One solid wire, 22 to 26 AWG (copper 0.40 to 0.64 mm), is to be joined to a circuit board without stripping. A tool pushes it down into this terminal, and the joint must last at 1.5 A and up to 60 °C.

Sizes in mm, from the board's top. The terminal stands in a plastic pocket, put in from above. The pocket's floor is 1.5 up; there it measures 0.45 × 2.86, and its ends open by 0.6 degree a side. They may serve as a backing for the terminal. Below the floor is a hole of 0.45 × 0.7, then a 1.0 hole in the board, which is 1.6 thick and soldered underneath. The wire comes to rest with its axis about 8.6 up. The plastic beside it rises to 12.5.

A panel has 192, so plan for 3,840,000 a year.

At this number it must be one flat blank with no bends: phosphor bronze strip, 0.35 thick, tin plated for soldering and for a tight joint with copper.

A slot 0.28 wide cuts the insulation and bites the thinnest copper, 0.40. It is 0.8 of the thickness, about as narrow as a punch will stand. It runs 6.5 down from the top, with a 1.6 mouth that centres the wire.

From the slot's root to the wire each arm is 4.5 long and about 1.3 wide, so it gives 250 N/mm there. The tips, 2 above the wire, move 1 + 1.5 × 2 / 4.5 = 1.67 times as far, and have 0.03 of room. So at 0.018 of spread and about 4.5 N they meet the pocket's ends. Thicker wire is notched from there on, and the arms keep their spring.

The edges follow the pocket's 0.6 degree. Barbs of 0.07, 1 mm above the shoulders, hold the fork in. The shoulders stand on the pocket's floor, and a pointed tail 0.6 wide ends 0.5 below the board.

The model, in FreeCAD:

```python
"""Terminal fork."""

import FreeCAD as App
import Part
from FreeCAD import Vector
from math import radians, tan

BOARD_T = 1.6
TAIL_END = -BOARD_T - 0.5
DRAFT = 0.6
POINT = 0.4
FORK_T = 0.35
FORK_W = 2.8
FORK_H = 9.1
FORK_TAIL = 0.6
FORK_SLOT, FORK_SLOT_L, FORK_SLOT_R, FORK_MOUTH, BARB, BARB_Z = 0.28, 6.5, 0.13, 1.6, 0.07, 1
BLOCK_FLOOR = 1.5
SLOT_ROOT = BLOCK_FLOOR + FORK_H - FORK_SLOT_L


def both_sides(half):
    return half + [(-x, y) for x, y in reversed(half)]


def fork_side(z):
    """Half the fork's width at a height: its edges follow the draft of the pocket."""
    return FORK_W / 2 + (z - BLOCK_FLOOR) * tan(radians(DRAFT))


def fork_outline():
    """Solder tail, shoulder, barb, arm, mouth and slot, mirrored about the slot."""
    top, tail, barb = BLOCK_FLOOR + FORK_H, FORK_TAIL / 2, BLOCK_FLOOR + BARB_Z
    return both_sides([(tail / 2, TAIL_END), (tail, TAIL_END + POINT), (tail, BLOCK_FLOOR), (FORK_W / 2, BLOCK_FLOOR), (fork_side(barb) + BARB, barb), (fork_side(barb), barb + BARB),
                       (fork_side(top), top), (FORK_MOUTH / 2, top), (FORK_SLOT / 2, top - FORK_MOUTH / 2), (FORK_SLOT / 2, SLOT_ROOT)])


def at_slot_root(edge):
    """Whether an edge is one of the two corners across the thickness at the slot's root."""
    c = edge.CenterOfMass
    return abs(c.x) < FORK_T / 4 and abs(c.y) < FORK_SLOT and abs(c.z - SLOT_ROOT) < 0.1


points = [Vector(-FORK_T / 2, y, z) for y, z in fork_outline()]
fork = Part.Face(Part.makePolygon(points + points[:1])).extrude(Vector(FORK_T, 0, 0))
fork = fork.makeFillet(FORK_SLOT_R, [e for e in fork.Edges if at_slot_root(e)])

result = fork
Part.show(result)
```
